The cable connector of a pipe crawler swings from level to upright on a hinge behind the body, and this part is the hinge's left support. Take the hinge axis and the crawler's mid-plane as datum. A bronze pin of 11.95 mm, fixed in the swinging knuckle and open to the wires in it through a 5.5 mm bore, reaches from 13.8 to 22 mm left of the mid-plane and has an O-ring groove 2.1 mm wide. The body's flat aluminium rear face is 25 mm ahead of the axis; it ends 37 mm left of the mid-plane and 32 mm below the axis, and a rear camera housing begins 23 mm above the axis. Crews haul the crawler out with 500 N on the cable, half of it on this side. It works in sewage and grit; 300 a year.

The pull goes straight back from the hinge to the body, so I make a solid bracket, 21 mm wide, with a broad foot and a 13 mm radius nose round the hinge. It is milled from aluminium flat bar and anodised like the body it sits on; being one metal with the body, it sets up no corrosion couple with it. The stainless screws and the bronze pin do set one up with the aluminium, wherever sewage gets past worn anodising. So the hinge bore is greased before the pin goes in, and the counterbores are filled with grease once the screws are tight.

The 12 mm bore is blind and 9 mm deep, so the outer side stays closed to grit, and to water, which would reach the knuckle's wires through the hollow pin. Less the O-ring's groove and the chamfers, the pin bears on 5.1 mm of it: 250 / (12 x 5.1) = 4.1 MPa.

Two M4 cap screws, 33.5 mm apart, stand above and below the axis at 27.5 mm from the mid-plane. The pull acts nearer the middle, at 18 mm, and pries about the outer edge at 35 mm: 250 x 17 / 7.5 = 567 N, or 283 N a screw, far below an M4's strength. Deep counterbores let a key in from behind. The exposed outer edges have 1.5 mm chamfers.

The part in build123d (millimetres):

```python
"""Left cheek. The origin is on the crawler's mid-plane, level with the hinge axis and 144 ahead of it; x points right, y forward, z up."""

from contextlib import contextmanager
from math import acos, atan2, cos, degrees, hypot, radians, sin, tan
from build123d import *

LEAD_IN = 0.4
PITCH = {1.6: 0.35, 2: 0.4, 2.5: 0.45, 3: 0.5, 4: 0.7, 5: 0.8, 6: 1, 8: 1.25}  # ISO 261
BODY_Y = 119
BODY_LOW = -32
HINGE_Y = -144
KNUCKLE = 14
CHEEK_X = 35
HINGE_RUN = 12
CHEEK_EDGE = 1.5
X = Vector(1, 0, 0)
Y = Vector(0, 1, 0)
Z = Vector(0, 0, 1)
CUT = Mode.SUBTRACT
SIDES = (-1, 1)


def at(point, z=Z, x=None):
    return Location(Plane(origin=point, z_dir=z, x_dir=x))


def polar(r, angle, centre=(0, 0)):
    return centre[0] + r * cos(radians(angle)), centre[1] + r * sin(radians(angle))


def across(side, x, y=0, z=0):
    """A place whose z points out of that side."""
    return at((side * x, y, z), X * side, Y)


HERE = Location()


@contextmanager
def extruded(axis, start, end, mode=Mode.ADD):
    """A sketch across an axis, extruded from start to end. It is drawn in y, z across X; x, z across Y; x, y across Z."""
    plane = Plane.YZ.offset(start) if axis == X else Plane.XZ.offset(-start) if axis == Y else Plane.XY.offset(start)
    with BuildSketch(plane) as sketch:
        yield sketch
    extrude(sketch.sketch, amount=abs(end - start), dir=axis if end > start else -axis, mode=mode)


def rounded_line(corners, closed=True):
    """Lines through corners (u, v) or (u, v, radius)."""
    points, edges, marks = [Vector(*c[:2]) for c in corners], [], []
    for k, (corner, p) in enumerate(zip(corners, points)):
        if len(corner) < 3 or not corner[2]:
            marks.append((p, p))
            continue
        a, b = (points[k - 1] - p).normalized(), (points[(k + 1) % len(points)] - p).normalized()
        half = acos(a.dot(b)) / 2
        marks.append((p + a * (corner[2] / tan(half)), p + b * (corner[2] / tan(half))))
        edges.append(Edge.make_three_point_arc(marks[-1][0], p + (a + b).normalized() * (corner[2] / sin(half) - corner[2]), marks[-1][1]))
    edges += [Edge.make_line(a[1], b[0]) for a, b in zip(marks, marks[1:] + marks[:closed]) if (a[1] - b[0]).length > 1e-6]
    return Wire.combine(edges, 1e-5)[0]


def outline(*corners, mode=Mode.ADD):
    face = Face(rounded_line(corners))
    add(face if face.normal_at().Z > 0 else -face, mode=mode)


def nose(centre, r, first, last):
    """Two corners that carry an outline from the point first, anticlockwise round a circle, to the point last."""
    a, b = [degrees(atan2(p[1] - centre[1], p[0] - centre[0]) + s * acos(r / hypot(p[0] - centre[0], p[1] - centre[1]))) for p, s in ((first, 1), (last, -1))]
    quarter = (b - a) % 360 / 4
    return [(*polar(r / cos(radians(quarter)), a + k * quarter, centre), r) for k in (1, 3)]


def holes(places, *steps):
    """Stepped holes along -z of each place, from steps (diameter, depth)."""
    corners = [(0, 0, -steps[0][1]), *[(d / 2, 0, -depth) for d, depth in steps], *[(0, 0, -steps[-1][1])] * bool(steps[-1][0])]
    cutter = Solid.revolve(Face(Wire.make_polygon(corners)), 360, Axis.Z)
    with Locations(*places):
        add(cutter, mode=CUT)


def plain(d, depth, start=0):
    return (d, start), (d, depth)


def seat(d, depth, start=0):
    return (d + 2 * LEAD_IN, start), (d, start + LEAD_IN), (d, depth)


def drilled(d, depth, start=0):
    return (d, start), (d, depth), (0, depth + d / 2 / tan(radians(59)))


def rim_edges(part, axis, end=-1):
    return part.faces().sort_by(Axis((0, 0, 0), axis))[end].outer_wire().edges()


class Screws:
    """A set of like screws: their places (under the head, z outward), and the holes that they need."""

    KINDS = {"Cap": "ISO4762", "Countersunk": "ISO10642", "Button": "ISO7380", "Flat": "ISO7046"}
    CAP_HEAD = {2: 3.8, 2.5: 4.5, 3: 5.5, 4: 7, 5: 8.5, 6: 10, 8: 13}
    CLEAR = {1.6: 1.8, 2: 2.4, 2.5: 2.9, 3: 3.4, 4: 4.5, 5: 5.5, 6: 6.6, 8: 9}

    def __init__(self, kind, d, length, grip, places):
        self.kind, self.d, self.length, self.grip, self.places = kind, d, length, grip, places
        self.name = f"{kind} screw M{d}x{length}"

    def on(self, *frames):
        return [frame * place for frame in frames or [HERE] for place in self.places]

    def clear(self, *frames, sunk=0):
        d, head = self.CLEAR[self.d], 2.24 * self.d
        if self.kind in ("Countersunk", "Flat"):
            holes(self.on(*frames), (head, 0), (d, (head - d) / 2), (d, self.grip))
        else:
            holes(self.on(*frames), *plain(self.CAP_HEAD[self.d] + 0.5, 0, -sunk) * bool(sunk), *plain(d, self.grip))

    def tap(self, *frames, through=0):
        pitch = PITCH[self.d]
        if through:
            holes(self.on(*frames), *plain(self.d, self.grip + through, self.grip))
        else:
            holes(self.on(*frames), *tapped(self.d, self.length + 2 * pitch, self.grip))


def tapped(d, depth, start=0):
    return *plain(d, depth, start), *drilled(d - PITCH[d], depth + 2 * PITCH[d], depth)


CHEEK_SCREWS = {s: Screws("Cap", 4, 12, 6, [at((s * 27.5, -BODY_Y - 6, z), -Y) for z in (-17, 16.5)]) for s in SIDES}


def cheek(part, side):
    top, low = (-BODY_Y - 14.5, 16), (-BODY_Y - 3, BODY_LOW)
    with extruded(X, side * KNUCKLE, side * CHEEK_X):
        outline((-BODY_Y, 22.5), (HINGE_Y + KNUCKLE, 22.5), (*top, 8.5), *nose((HINGE_Y, 0), 13, top, low), low, (-BODY_Y, low[1]))
    chamfer([e for e in rim_edges(part, X * side) if e.center().Y < -BODY_Y - 0.1], CHEEK_EDGE)
    CHEEK_SCREWS[side].clear(sunk=30)


with BuildPart() as part:
    cheek(part, -1)
    holes([across(1, -KNUCKLE, HINGE_Y)], *seat(HINGE_RUN, 9))

result = part.part
```
